Needed 2,000 times a year, this plate closes the electronics bay of a small ducted drone and carries the battery and an action camera. From its centre, x right and y forward, M2 screws hold it to posts at (±12.9, ±70.8) and (±26.1, 0). The camera's mount also has an M2 screw at (0, 46.6), with a nut 4 mm across flats underneath.

The plate lies in a 1.7 mm deep recess between four duct rings centred at (±53, ±40.5), whose walls start 41.15 mm from those centres. Beyond the rings, slanted walls from about (±19.7, ±64.8) to (±14.3, ±73.7) bound the recess. A 20 mm strap, wrapped round the plate's middle, holds a 150 g battery. In a hard pull-out the battery pulls with 6 N, and the camera with 6.5 N at (0, 58.4), 9.4 mm above the plate.

A flat sheet does this job, so the plate is routed from 2 mm phenolic laminate, which stands 0.3 mm proud of the recess. Its edge arcs have a radius of 41.4 mm round the ring centres, 0.25 mm clear of the walls.

The strap needs a way through on each side. Two windows start at x = ±14.7 mm and are still 20 mm long at about x = ±20.5, so the strap lies flat through them.

The rest is a lattice that saves weight. A 4.4 mm spine runs down the middle, a 3.2 mm rib follows each duct, and solid material stays round the six posts. Near the centreline the windows stop at y = 43.9 and begin again at y = 51, which leaves a solid seat for the nut at 46.6. The windows at the tail need no such seat and have another pattern.

Window corners have a 1.1 mm radius, which a 2 mm bit can follow.

The model, in CadQuery:

```python
"""Top plate."""

import cadquery as cq

MOTOR_X, MOTOR_Y = 53, 40.5
END_POST = (12.9, 70.8)
MID_POST = (26.1, 0)
TOP_T = 2
HALF_POSTS = [END_POST, MID_POST, (END_POST[0], -END_POST[1])]
POSTS = [(sx * x, y) for sx in (1, -1) for x, y in HALF_POSTS]
M2_CLEAR = 2.2
CORNER_R = 1.1  # a 2 mm router bit can follow it
SIDE_X = 29.7
TOP_ARC_R = 41.4
SHOULDER, LUG_TIP = (19.3, 65), (14, 73.7)
LUG_INNER_X, END_NOTCH = 9.2, (6.5, 69)
WINDOW_ARC_R = 44.6  # the windows keep a rib along each duct
SPINE_X, ROW_X = 2.2, 9.4
CENTRE_WINDOW = [(SPINE_X, -5.3), (ROW_X, -11.6), (ROW_X, 11.6), (SPINE_X, 5.3)]
SLANT_WINDOW = [(SPINE_X, 9.9), (ROW_X, 16), (ROW_X, 26.7), (SPINE_X, 20.5)]
WAIST_WINDOW = [(SPINE_X, 25.1), (10, 31.5), (10, 40), (SPINE_X, 43.9)]
FAN_WINDOW = [(SPINE_X, 48.4), (9.5, 43.9), (13, 58.5), (SPINE_X, 53.8)]
END_WINDOW = [(SPINE_X, 57.7), (12.4, 62.2), (10.2, 66), (SPINE_X, 66)]
NOSE_WINDOW = [(3, 51), (10, 47), (13, 58.5), (3, 54.2)]  # leaves a seat for the camera mount's nut
STRAP_WINDOW = [(14.7, -20), (22.4, -20), (22.4, 20), (14.7, 20)]  # takes a 20 mm battery strap
TAB_TIP_Y = 60
CAMERA_Y = 58.4
BASE_SCREW_Y = -11.8


def shoulder_x(y):
    """x of the plate's slanted end edge at y."""
    dx, dy = LUG_TIP[0] - SHOULDER[0], LUG_TIP[1] - SHOULDER[1]
    return SHOULDER[0] + (y - SHOULDER[1]) * dx / dy


def waisted(corners, arc_r):
    """A plate with these corners, cut back to this radius round the right ring centres."""
    body = cq.Workplane("XY").polyline(corners).close().extrude(TOP_T)
    for y in (MOTOR_Y, -MOTOR_Y):
        body = body.cut(cq.Workplane("XY", origin=(MOTOR_X, y, 0)).circle(arc_r).extrude(TOP_T))
    return body


def half_body():
    """The right half of the plate's waisted outline."""
    end = [
        (SIDE_X, MOTOR_Y),
        (shoulder_x(TAB_TIP_Y), TAB_TIP_Y),
        LUG_TIP,
        (LUG_INNER_X, LUG_TIP[1]),
        END_NOTCH,
        (0, END_NOTCH[1]),
    ]
    corners = [*((x, -y) for x, y in reversed(end)), *end]
    return waisted(corners, TOP_ARC_R).edges("|Z and (not <X)").fillet(CORNER_R)


def cut_lattice(plate, windows, way):
    """Cut windows with rounded corners, toward the nose (1) or the tail (-1)."""
    for corners in windows:
        window = waisted([(x, way * y) for x, y in corners], WINDOW_ARC_R)
        plate = plate.cut(window.edges("|Z").fillet(CORNER_R))
    return plate


def make_top_plate():
    half = half_body()
    half = cut_lattice(half, [CENTRE_WINDOW, STRAP_WINDOW, SLANT_WINDOW, WAIST_WINDOW, NOSE_WINDOW, END_WINDOW], 1)
    half = cut_lattice(half, [SLANT_WINDOW, WAIST_WINDOW, FAN_WINDOW, END_WINDOW], -1)
    return (
        half.union(half.mirror("YZ"))
        .faces(">Z")
        .workplane(origin=(0, 0, TOP_T))
        .pushPoints([*POSTS, (0, CAMERA_Y + BASE_SCREW_Y)])
        .hole(M2_CLEAR)
    )


result = make_top_plate()
```
